This is the back half of a sealed outdoor control box. Measured from the centre of its back, it meets a lid 45 mm up, on a 94 × 200 mm outline with 12 mm corners; the lid brings a sealing tongue, 1.6 mm wide and 1 mm high, to a gasket 1.4 × 2.3 mm, and takes six M3 × 12 screws at (±38.7, ±91.7) and (±40.2, 0). An 80 × 156 mm board, notched to a 7.3 mm radius round the two middle lid screws, lies 11 mm up, screwed at (-35, ±73), (9, 73) and (35, -73). A 16 mm cable leaves each end 27 mm up, through a sleeve that needs a 20 mm hole in a 3.2 mm wall, and its clamp has screws at x = ±11.5, y = ±87.5. Each cable may pull with 200 N, a tyre may press on the box at 2.2 bar, and trapped air must escape through a 10 mm stick-on membrane. A 56 × 90 mm label, 0.2 mm thick, is glued to the middle of the back. We need 30,000 a year, to IP55.

A tyre, a cable pull and a water seal meet in one part, so I mould it in flame-retardant PC, with ribs instead of thick walls. The wall is 4.4 mm at the rim, where it holds a groove 2.2 mm wide and 2.8 mm deep, and thins to 3 mm at the floor. With the tongue in, 1.8 mm is left for the gasket: 22% squeeze.

Twelve ribs cross the floor, 5.5 mm high; four rise to 8 mm in the middle and back the board. The clamp posts stand 24 mm over the floor to the cable's axis. At 200 N the pair alone would see about 80 MPa, so webs tie them to the end wall. The posts are cored from the back, and 2.5 mm of plastic closes each core from the screw's pilot hole. The lid's screws sit in wells, with their heads 6 mm below the seam. The membrane covers a 2 mm hole.

CAD program (build123d, mm):

```python
"""Base."""

from math import radians, tan
from build123d import *

WALL, DRAFT, CABLE = 3, 0.6, 16
PILOT_HOLE = 2.55
SCREW_BOSS = 6.4
SCREW_DEPTH = 8.5
BOX_W, BOX_L, BOX_R = 94, 200, 12
SEAM = 45
RIM = 4.4
GRAIN_DRAFT = 2.5
CASE_SCREWS = [(s * x, y) for s in (-1, 1) for x, y in ((38.7, -91.7), (40.2, 0), (38.7, 91.7))]
CASE_SEAT, SCREW_WELL = 39, 6.4
GASKET_EYE = 4
GROOVE_W = 2.2
GROOVE_H = 2.8
ENTRY_Z = 27
ENTRY_D = 20
ENTRY_SEAT = 98.6
ENTRY_WALL = 3.3
SLEEVE_D = 25.5
ENTRIES = {end: Location((0, end * ENTRY_SEAT, ENTRY_Z), (-90 * end, 0, 0)) for end in (1, -1)}
CLAMP_Y = 87.5
CLAMP_W = 8
CLAMP_EAR = 2
CLAMP_SCREWS = [(-11.5, 0), (11.5, 0)]
CLAMP_POSTS, POST_CORE = [(x, end * CLAMP_Y) for end in (1, -1) for x, _ in CLAMP_SCREWS], 15.5
PANEL_R = 4
RIB_T = 2
BOARD_RIBS, FLOOR_RIBS, FLOOR_RIB_Z = [-57, -22, 18, 57], [-73, -45, -33, -9.5, 3, 31, 44, 73], 8.5
REAR_LABEL, LABEL_SUNK = (56, 90), 0.4
VENT = (-28, 65)
VENT_HOLE = 2
POWER_Z = 11
POWER_SCREWS = [(-35, 73), (9, 73), (-35, -73), (35, -73)]
ON = (Align.CENTER, Align.CENTER, Align.MIN)
CUT = Mode.SUBTRACT


def pegs(spots, d, z0, z1, draft=0, mode=Mode.ADD):
    """Bosses or holes, d across at z0, that narrow by their draft toward z1."""
    with Locations(*[Location((x, y, z0), (0 if z1 > z0 else 180, 0, 0)) for x, y in spots]):
        high = abs(z1 - z0)
        if draft:
            return Cone(d / 2, d / 2 - high * tan(radians(draft)), high, align=ON, mode=mode)
        return Cylinder(d / 2, high, align=ON, mode=mode)


def pilots(spots, z0, z1):
    """Cored holes for tapping screws."""
    return pegs(spots, PILOT_HOLE, z0, z1, DRAFT, CUT)


def tub(inset, to, lean, edge):
    """The box's outline from the seam to a floor, drafted, with that edge rounded."""
    with BuildPart() as shape:
        with BuildSketch(Plane.XY.offset(SEAM)):
            RectangleRounded(BOX_W - 2 * inset, BOX_L - 2 * inset, BOX_R - inset)
        extrude(amount=to - SEAM)
        draft(shape.faces().filter_by(Axis.Z, reverse=True), Plane.XY.offset(SEAM), lean if to > SEAM else -lean)
        fillet(shape.edges().group_by(Axis.Z)[-1 if to > SEAM else 0], edge)
    return shape.part


def seal_line(wide, z):
    """A band along the rim, with an eye round each case screw."""
    with BuildSketch(Plane.XY.offset(z)) as band:
        for grow, mode in ((wide, Mode.ADD), (-wide, CUT)):
            RectangleRounded(BOX_W - RIM + grow, BOX_L - RIM + grow, BOX_R + (grow - RIM) / 2, mode=mode)
        with Locations(*CASE_SCREWS):
            Circle(GASKET_EYE + wide / 2)
            Circle(GASKET_EYE - wide / 2, mode=CUT)
    return band.sketch


def cradle(floor):
    """Two bosses and a saddle for a cable along y."""
    with BuildPart() as seat:
        with BuildSketch():
            Rectangle(2 * CLAMP_SCREWS[1][0], 2)
        extrude(amount=floor)
        draft(seat.faces().filter_by(Axis.Y), Plane.XY, DRAFT)
        pegs(CLAMP_SCREWS, SCREW_BOSS, CLAMP_EAR, floor, -DRAFT)
        Cylinder(CABLE / 2 + 0.1, CLAMP_W, rotation=(90, 0, 0), mode=CUT)
    return seat.part


def cable_entry(end):
    """The hole and the square seat for a sleeve."""
    with BuildPart() as entry:
        pegs([(0, 0)], SLEEVE_D + 0.5, 0, 30)
        pegs([(0, 0)], ENTRY_D, 0, -ENTRY_WALL - 1, DRAFT)
    return entry.part.moved(ENTRIES[end])


with BuildPart() as base:
    with BuildSketch(Plane.XY.offset(WALL)):  # ribs under the board
        with Locations(*[(-4, y) for y in BOARD_RIBS]):
            Rectangle(48, RIB_T)
    extrude(amount=POWER_Z - WALL, taper=1)
    with BuildSketch(Plane.XY.offset(WALL)):
        with Locations(*[(0, y) for y in BOARD_RIBS + FLOOR_RIBS]):
            Rectangle(BOX_W, RIB_T)
    extrude(amount=FLOOR_RIB_Z - WALL, taper=1)
    with BuildSketch(Plane.XY.offset(ENTRY_Z)):  # webs that lead cable pull from the clamp posts into the end walls
        with GridLocations(25.4, 2 * CLAMP_Y + 11, 2, 2):
            Rectangle(1.6, 8)
    extrude(amount=WALL - ENTRY_Z, taper=-DRAFT)
    outside = tub(0, 0, GRAIN_DRAFT, 8)
    pegs(CASE_SCREWS, 12.4, SEAM, 0, -DRAFT)
    add(tub(1, 1, GRAIN_DRAFT, 7), mode=Mode.INTERSECT)
    add(outside - tub(RIM, WALL, DRAFT, 5))
    pegs(CASE_SCREWS, SCREW_WELL, CASE_SEAT, 0, -DRAFT, CUT)
    pegs(CASE_SCREWS, 3.4, SEAM, CASE_SEAT, mode=CUT)
    extrude(seal_line(GROOVE_W, SEAM), -GROOVE_H, mode=CUT)
    pegs(POWER_SCREWS, SCREW_BOSS, POWER_Z, WALL, -1)
    pilots(POWER_SCREWS, POWER_Z, POWER_Z - SCREW_DEPTH)
    for end in (1, -1):
        add(cradle(WALL - ENTRY_Z).moved(Pos(0, end * CLAMP_Y, ENTRY_Z)))
        add(cable_entry(end), mode=CUT)
    pilots(CLAMP_POSTS, ENTRY_Z + CLAMP_EAR, POST_CORE + 2.5)
    pegs(CLAMP_POSTS, 3.6, POST_CORE, 0, -DRAFT, CUT)
    pegs([VENT], VENT_HOLE, WALL, 0, -DRAFT, CUT)
    with BuildSketch():  # recess for the label
        RectangleRounded(REAR_LABEL[0] + 1, REAR_LABEL[1] + 1, PANEL_R)
    extrude(amount=LABEL_SUNK, mode=CUT)

result = base.part
```
